- Bottom plate of a guided vehicle's welded body, for a 200 kg payload indoors; 200 a year.
- Datum: the plate's middle; x aft, y sideways.
- Skin around it, in two halves that are drawn on from the ends and welded: 816.2 × 556.2 inside, corner radius 58.1.
- Drive wheels at x 0: 180 diameter, y 232 to 277 on each side. Sheet walls stand inboard of them, up to y 228.
- Castors swivel at (-325, ±180) and (325, ±203) and sweep 116.5 mm at plate level. The rear pair also shifts 1.7 fore and aft.
- Each front castor hangs from a stool that stands on the plate. Its two legs, 4.76 thick, are at x -391.4 and -258.6, with two tabs each.
- Suspension forks stand on top at (190, ±203): foot 36 × 90.5, from y 160.5 to 251 on each side, four M8 screws. On a level floor each fork pulls up with at most about 1.1 kN.
- Forks, and castor pads of 155 × 80, go in from below at the rear.
- Rubber buffers that limit the suspension's travel screw in from above at (-35, ±203), with M6 studs.
- Webs 3.04 thick cross at x -238, 103.5 and 169.
- A camera at the middle looks down inside a lamp ring of 70.
- Small electrical units are screwed on top with M4.

Nearly everything here is an opening or a hole in one plane, so I laser-cut it from 4.76 mm S235, which welds well and holds almost seven turns of M4 thread.

The wheel cut-outs are 202 long, 11 more than the tyre's full diameter at each end. Castor holes of 124 leave 3.8 mm around the front pair and about 2 at the rear, where the castors also rock. The camera's hole is 88, so the lamp ring shines through it.

Behind the middle are two openings 260 wide; the rear one, 204 long, lets forks and pads in by hand. A 16 mm strip stays between them for the cross web at x 169. That strip would be weak alone; the web welded along it carries the bending. The forks' screws pass from below through 9 mm holes. Holes of 15 beside them admit the pad screws.

Slots 0.3 larger than the webs' tabs set the inner sheets in place for welding, without measuring. Those for the walls beside the wheels break 0.15 mm into the cut-outs and so are open notches: these walls must be held against the notches' inner edges while they are tacked.

The part in CadQuery (millimetres):

```python
"""Floor plate; z = 0 is its underside. Behind the middle it is open: the suspension forks and castor pads are reached from below."""

import cadquery as cq

CLEAR = {2.5: 2.9, 3: 3.4, 4: 4.5, 5: 5.5, 6: 6.6, 8: 9}
SIDES = (-1, 1)


def grid(a, b, x=0, y=0):
    """Four places, a and b to each side of (x, y)."""
    return [(x + i * a, y + j * b) for i in SIDES for j in SIDES]


LENGTH = 820
WIDTH = 560
CORNER = 60
SKIN, WEB, PLATE = 1.9, 3.04, 4.76  # stock gauges
FLANK = WIDTH / 2
ARCH_R = 101
BULKHEAD_XS = (-238, 103.5)
TAB_L = 20
TAB_PLAY = 0.3
CROSS_TABS = (-120, 120)
WELL_TABS = (-80, 80)
STOOL_TABS = (-45, 45)
WELL_Y = 228
CASTER_X = 325
FRONT_CASTER_Y = 180
CASTER_HOLE = 124
STOOL_SPAN = 128
CROSS_WEB_X = 169
CROSS_WEB_TABS = (-148, 148)
BELLIES, BELLY_W = ((112, 160), (176, 380)), 260
CAMERA_HOLE = 88
ACCESS_HOLE = 15
WINDOW_R = 15
BREAKER_X = -156
DRIVE_Y = 184
CARRIER_T = 38
FORK_L = 36
FORK_SCREWS = [(i * 10, y) for i in SIDES for y in (-31.5, 34)]
ROCK_X = CROSS_WEB_X + WEB + FORK_L / 2
ROCK_Y = DRIVE_Y + CARRIER_T / 2
PAD_SCREW_XS = (222, 242)
BUFFER_X = -35
BUFFERS = [(BUFFER_X, side * ROCK_Y) for side in SIDES]
CASTERS = [(end * CASTER_X, side * y) for end, y in zip(SIDES, (FRONT_CASTER_Y, ROCK_Y)) for side in SIDES]
DRIVER_X = -130
DRIVER_YS = (-62, 0, 62)
DRIVER_EAR = 63
DRIVER_HOLES = [(i * DRIVER_EAR, y) for i in SIDES for y in DRIVER_YS]
CONTACTOR_AT, CONTACTOR_HOLES = (BREAKER_X, -222), [(s * 31, 0) for s in SIDES]
RESISTOR_AT, RESISTOR_HOLES = (-86, -203), [(s * 20, 0) for s in SIDES]
DIN_X = -316
DIN_HOLES = [(0, s * 106) for s in SIDES]
BRIDGE_HOLES = grid(22, 76)


def moved(points, x=0, y=0):
    return [(x + a, y + b) for a, b in points]


def block(w, h, r, x=0, y=0):
    """A plate-thick block with rounded upright edges."""
    return (
        cq.Workplane("XY")
        .box(w, h, PLATE, centered=(True, True, False))
        .edges("|Z")
        .fillet(r)
        .translate((x, y, 0))
    )


def slots(body, places, w, h):
    """Through slots for tabs of this section."""
    return body.pushPoints(places).rect(w + TAB_PLAY, h + TAB_PLAY).cutThruAll()


def bulkhead_tabs():
    return [(x + WEB / 2, y) for x in BULKHEAD_XS for y in CROSS_TABS]


def fork_screws():
    return [(ROCK_X + x, side * (ROCK_Y + y)) for side in SIDES for x, y in FORK_SCREWS]


def pad_screws():
    return [(x, side * ROCK_Y) for side in SIDES for x in PAD_SCREW_XS]


def floor_taps():
    return [*moved(BRIDGE_HOLES), *moved(DRIVER_HOLES, DRIVER_X), *moved(CONTACTOR_HOLES, *CONTACTOR_AT),
            *moved(RESISTOR_HOLES, *RESISTOR_AT), *moved(DIN_HOLES, DIN_X)]


p = (
    block(LENGTH - 2 * SKIN, WIDTH - 2 * SKIN, CORNER - SKIN)
    .faces(">Z")
    .workplane(origin=(0, 0, 0))
    .pushPoints([(0, side * (FLANK + WELL_Y) / 2) for side in SIDES])
    .rect(2 * ARCH_R, FLANK - WELL_Y)
    .cutThruAll()
)
for x0, x1 in BELLIES:
    p = p.cut(block(x1 - x0, BELLY_W, WINDOW_R, (x0 + x1) / 2))

p = slots(p, bulkhead_tabs() + [(CROSS_WEB_X + WEB / 2, y) for y in CROSS_WEB_TABS], WEB, TAB_L)
p = slots(p, [(x, side * (WELL_Y - SKIN / 2)) for x in WELL_TABS for side in SIDES], TAB_L, SKIN)
p = slots(p, [(x + side * (STOOL_SPAN + PLATE) / 2, y + tab) for x, y in CASTERS[:2] for side in SIDES for tab in STOOL_TABS], PLATE, TAB_L)

result = (
    p.pushPoints(CASTERS).hole(CASTER_HOLE)
    .pushPoints([(0, 0)]).hole(CAMERA_HOLE)
    .pushPoints(fork_screws()).hole(CLEAR[8])
    .pushPoints(BUFFERS).hole(6)
    .pushPoints(pad_screws()).hole(ACCESS_HOLE)
    .pushPoints(floor_taps()).hole(4)
)
```
